House the worm gear that turns a robot's flipper. Origin: flipper axis on the side plate; x toward the nose, y up, z off the plate, mm.

The wheel is 64.6 across, 14 wide, centred at z 18.5; its clutch reaches z 31. The worm lies along x at y 40, z 18.5, in 12 x 28 x 8 bearings spanning x 24 to 32 and −34 to −42, with 2,000 N thrust either way. The motor adapter meets it at x −40, four M3 on 28 (z) by 34 (y).

The cover closes it at z 37: 65.9 spigot, M3 at radius 37.5, at 15, 165, 225, 315°. Plate screws: M5, radius 58, at 0, 72, 108, 180, 252, 288°. A belt shoe sits at z 10, M3 at radius 49, 0 and 288°. An M5 stay arrives from −x at y −44, z 30. Sensor: M3 at x ±9.5, facing a 10 mm magnet holder. Two yearly.

Gear centres and bearing seats must hold their places in one rigid body, so I mill it from solid 6061.

A 66 mm bore takes the wheel with 0.7 mm of clearance and locates the cover. It leaves a 4 mm floor, with a 12 mm hole through which the sensor sees the magnet. The worm's bore, 28.02 mm, is cut from the motor side in one pass, so both bearings line up and slide in. It stops at x 32, and a 21 mm hole goes on through. The shoulder between them takes the thrust toward the nose at 2,000 N / 269 mm² = 7 MPa; the motor adapter takes it the other way. A drift can push the bearing out through the hole. The walls beside the bore are 4.5 mm.

Four of the plate's screws go into lugs 10 mm thick, two of which also seat the shoe. The upper two are blind, 8.5 mm deep, to stay out of the worm's bore. A boss below takes the stay in 9 mm of thread.

The model, in build123d:

```python
"""Drive end case."""

import math
from build123d import *

LEAD_IN = 0.5
SLIP = 0.02
GLAND_THREAD = 20
PLATE_T = 5
STAY_Y = -44
STAY_Z = 35
STAY_THREAD = 9
STAY_BOSS = (-19, -4, -49)  # on the case: from x, to x, underside
SHOE_BOLT_R = 49
WORM_CENTRES = 40
WORM_Z = 23.5
WORM_BEARING = (12, 28, 8)
WORM_FAR = -24
CLUTCH_THREAD = 25
CASE_H, CASE_R, CASE_ROOM_R, CASE_FLOOR = 37, 42, 33, 4
CASE_FACE, CASE_BACK, CASE_TOP, CASE_CORNER = 40, 35, 62, 8
CASE_LUG_W, CASE_LUG_T, CASE_BOLT_R = 14, 10, 58
CASE_BOLT_ANGLES = (0, 72, 108, 180, 252, 288)
CASE_EYE, WORM_BORE_L, WORM_RELIEF_D = 12, CASE_FACE - WORM_FAR + WORM_BEARING[2], 21
ADAPTER_THREAD, COVER_THREAD, CASE_THREAD = 6.5, 8, 8.5
COVER_BOLT_R = 37.5
COVER_BOLT_ANGLES = (15, 165, 225, 315)
ADAPTER_BOLTS = (28, 34)
SENSOR_BOLT_R = 9.5
PITCH = {3: 0.5, 4: 0.7, 5: 0.8, 6: 1, GLAND_THREAD: 1.5, CLUTCH_THREAD: 1}
UP, DOWN = (Align.CENTER, Align.CENTER, Align.MIN), (Align.CENTER, Align.CENTER, Align.MAX)


def polar(radius, angle):
    return radius * math.cos(math.radians(angle)), radius * math.sin(math.radians(angle))


def grid(across, up, x=0, y=0):
    return [(x + i * across / 2, y + k * up / 2) for i in (-1, 1) for k in (-1, 1)]


CASE_BOLTS = [polar(CASE_BOLT_R, a) for a in CASE_BOLT_ANGLES]
COVER_BOLTS = [polar(COVER_BOLT_R, a) for a in COVER_BOLT_ANGLES]
SHOE_BOLTS = [polar(SHOE_BOLT_R, CASE_BOLT_ANGLES[k]) for k in (0, -1)]
SENSOR_BOLTS = [(SENSOR_BOLT_R, 0), (-SENSOR_BOLT_R, 0)]


def turned(*corners):
    """Half section for a revolve about Z, from corners (diameter, z) or (diameter, z, chamfer)."""
    points = []
    for before, here, after in zip(corners[-1:] + corners[:-1], corners, corners[1:] + corners[:1]):
        at = Vector(here[0] / 2, here[1])
        points += [at + (Vector(n[0] / 2, n[1]) - at).normalized() * here[2] for n in (before, after)] if len(here) > 2 else [at]
    return Plane.XZ * Face(Wire.make_polygon(points))


def tapped(d, depth):
    """A blind tapped hole, down from its mouth; the drill goes three pitches deeper."""
    core, floor = d - PITCH[d], -depth - 3 * PITCH[d]
    return Solid.revolve(turned((0, 0), (d, 0), (d, -depth), (core, -depth), (core, floor), (0, floor - 0.3 * core)), 360, Axis.Z)


def seat(d, depth):
    """A bore with a lead-in, down from its mouth."""
    return Solid.revolve(turned((0, 0), (d + 2 * LEAD_IN, 0), (d, -LEAD_IN), (d, -depth), (0, -depth)), 360, Axis.Z)


def facing(at, way):
    return Location(Plane(at, z_dir=way))


def case_outline(lugs):
    with BuildSketch() as outline:
        Circle(CASE_R)
        Polygon((-CASE_FACE, 0), (CASE_BACK, 0), (CASE_BACK, CASE_TOP), (-CASE_FACE, CASE_TOP), align=None)
        fillet(outline.vertices().group_by(Axis.Y)[-1].sort_by(Axis.X)[-1], CASE_CORNER)
        left, right, under = STAY_BOSS
        if lugs:
            for x, y in CASE_BOLTS:
                if y < 1:
                    SlotCenterPoint((0.75 * x, 0.75 * y), (x, y), CASE_LUG_W)
            right = -left  # the boss stands on a web between the two lower lugs
        Polygon((left, under), (right, under), (right, 0), (left, 0), align=None)
        hollow = [v for v in outline.vertices() if (abs(math.hypot(v.X, v.Y) - CASE_R) < 0.01 and abs(v.Y) > 1) or (lugs and abs(v.Y - under) < 0.01 and abs(v.X) < right / 2)]
        fillet(hollow, 4.5 if lugs else 6.5)
    return outline.sketch


hand = 1

worm_z = WORM_Z - PLATE_T
with BuildPart() as case:
    extrude(case_outline(False), CASE_H)
    extrude(case_outline(True), CASE_LUG_T)
    with Locations((0, 0, CASE_H)):
        add(seat(2 * CASE_ROOM_R, CASE_H - CASE_FLOOR), mode=Mode.SUBTRACT)
    Hole(CASE_EYE / 2)
    with Locations(facing((-CASE_FACE, WORM_CENTRES, worm_z), (-1, 0, 0))):
        add(seat(WORM_BEARING[1] + SLIP, WORM_BORE_L), mode=Mode.SUBTRACT)  # the outer rings slide in
        Cylinder(WORM_RELIEF_D / 2, CASE_FACE + CASE_R, align=DOWN, mode=Mode.SUBTRACT)  # an anvil backs the far inner ring through it, and a drift takes it out
    with Locations([facing((-CASE_FACE, y, z), (-1, 0, 0)) for z, y in grid(*ADAPTER_BOLTS, worm_z, WORM_CENTRES)]):
        add(tapped(3, ADAPTER_THREAD), mode=Mode.SUBTRACT)
    with Locations([(x, y, CASE_H) for x, y in COVER_BOLTS]):
        add(tapped(3, COVER_THREAD), mode=Mode.SUBTRACT)
    with Locations([facing((x, y, 0), (0, 0, -1)) for x, y in CASE_BOLTS if y > 1]):
        add(tapped(5, CASE_THREAD), mode=Mode.SUBTRACT)
    with Locations([(x, y) for x, y in CASE_BOLTS if y < 1]):
        Hole(2.5)
    with Locations(SHOE_BOLTS):
        Hole(1.5)  # M3
    with Locations(facing((STAY_BOSS[0], STAY_Y, STAY_Z - PLATE_T), (-1, 0, 0))):
        add(tapped(5, STAY_THREAD), mode=Mode.SUBTRACT)
    with Locations(SENSOR_BOLTS):
        Cylinder(1.5, CASE_FLOOR, align=UP, mode=Mode.SUBTRACT)
    if hand < 0:
        mirror(about=Plane.YZ, mode=Mode.REPLACE)

result = case.part
```
